Three mains fuse holders on the outside of a power supply's panel need a guard that comes off only with a tool, since they stay live at 400 V until the mains plug is pulled. Taking the middle of the guard's four M3 nuts in the panel as datum, the nuts lie at ±23.5 mm across and ±21 mm up and down, and the holders' heads, 15 mm across and 4 mm proud, lie 18 mm to the left and right at 6.5 mm up, and in the middle at 6.5 mm down. Vent slots that must stay open begin 40.75 mm to each side and a connector begins 40 mm below; the guard may be pressed by hand, must insulate and must not feed a flame, in air of up to 40 °C, and 400 a year are wanted.

This is an insulating lid over live fuse holders. Polycarbonate of flame class V0 is tough and does not carry a flame on. I mill it from sheet, because 400 a year would hardly repay a mould. The flame class holds only down to the thickness at which it was tested, so the sheet must be of a grade rated V0 at 1.5 mm, the cap's thinnest wall, and not only at its full 6 mm.

The cap is 59 x 55 mm and 6 mm thick, which keeps it clear of the slots and the connector. A pocket in the back, 54 x 30 mm, takes all three heads with 1.5 mm to spare at the sides and 1 mm above and below. Its 4 mm corner radius suits a milling cutter.

The pocket is 4.5 mm deep over heads that stand 4 mm proud. That leaves a 1.5 mm face, and where a hand presses it over a holder, it bends only 0.5 mm before the head supports it.

Above and below the pocket the cap stays solid for 12.5 mm. The four 3.4 mm screw holes go through there, so the M3 screws clamp full thickness against the panel and cannot bend the thin face.

CAD program (build123d, mm):

```python
"""Fuse cap."""

from build123d import *

CAP_SIZE = (59, 55)
CAP_T = 6
CAP_R = 4
CAP_POCKET, CAP_DEPTH, CAP_HOLE = (54, 30), 4.5, 3.4
CAP_SCREWS = [(u, v) for u in (-23.5, 23.5) for v in (-21, 21)]

with BuildPart() as part:
    with BuildSketch():
        RectangleRounded(*CAP_SIZE, CAP_R)
    extrude(amount=CAP_T)
    with BuildSketch():
        RectangleRounded(*CAP_POCKET, CAP_R)
    extrude(amount=CAP_DEPTH, mode=Mode.SUBTRACT)
    with Locations(CAP_SCREWS):
        Hole(CAP_HOLE / 2)

result = part.part
```
